Inside a sputter coater's cabinet, argon has to travel from the needle valve on the side wall up to the chamber's base plate, through a line that is at chamber pressure, down to 0.02 mbar. Both ends go 12 mm deep into compression fittings for 4 mm tube with a 2.4 mm bore. Taking the upper end, which points straight up, as the datum, the lower end lies 119 mm below, 30 mm to one side and 32 mm nearer the wall, and points squarely at the wall; a 20 mm pump tube runs parallel to that lower end, 58.5 mm straight above it, and must not be touched. The line stands still in use, and 200 are made a year.

The pump tube lies right above the valve, so the line can't simply rise from it. I let it drop straight from the base plate, 30 mm to the side, where it clears the pump tube by 30 − 10 − 2 = 18 mm. Below the pump tube it slants across at 45° and then turns towards the wall.

That takes two bends, of 45° and 90°, both at 12 mm radius, three times the tube's diameter, so one bending tool makes both. The shortest straight end is 20 mm. The fitting takes 12 mm of it, and the ferrule grips where the tube is still round.

The tube is 316L, 4 mm outside with a 0.8 mm wall, which gives the same 2.4 mm bore as the fittings. A plastic hose would give off gas and let air through into a line that carries only a trace of argon. Each piece needs about 158 mm of tube.

CAD program (CadQuery, mm):

```python
"""Gas tube. The origin lies 119 mm straight below the upper end, level with the lower end; z points up and the wall is towards -y."""

import cadquery as cq

WIDTH = 360
HEIGHT = 170
FOOT_H = 12
TOP_Z = FOOT_H + HEIGHT
CHAMBER_AT = (37, -59)
INLET_AT = (30, -40)
ROW_Z = 56
VALVE_L = 42
FITTING_STOP = 7
GAS_TUBE_D = 4
GAS_TUBE_WALL = 0.8
GAS_TUBE_BEND = 12
GAS_TUBE_RUN, GAS_TUBE_JOG, GAS_TUBE_RISE = WIDTH / 2 + CHAMBER_AT[1] + INLET_AT[1] - VALVE_L - FITTING_STOP, INLET_AT[0], TOP_Z - FITTING_STOP - ROW_Z

path = cq.Wire.makePolygon(
    [
        cq.Vector(0, 0, GAS_TUBE_RISE),
        cq.Vector(0, 0, GAS_TUBE_JOG),
        cq.Vector(-GAS_TUBE_JOG, 0, 0),
        cq.Vector(-GAS_TUBE_JOG, -GAS_TUBE_RUN, 0),
    ]
).fillet(GAS_TUBE_BEND)

tube = (
    cq.Workplane("XY", origin=(0, 0, GAS_TUBE_RISE))
    .circle(GAS_TUBE_D / 2)
    .circle(GAS_TUBE_D / 2 - GAS_TUBE_WALL)
    .sweep(path)
)

result = tube
```
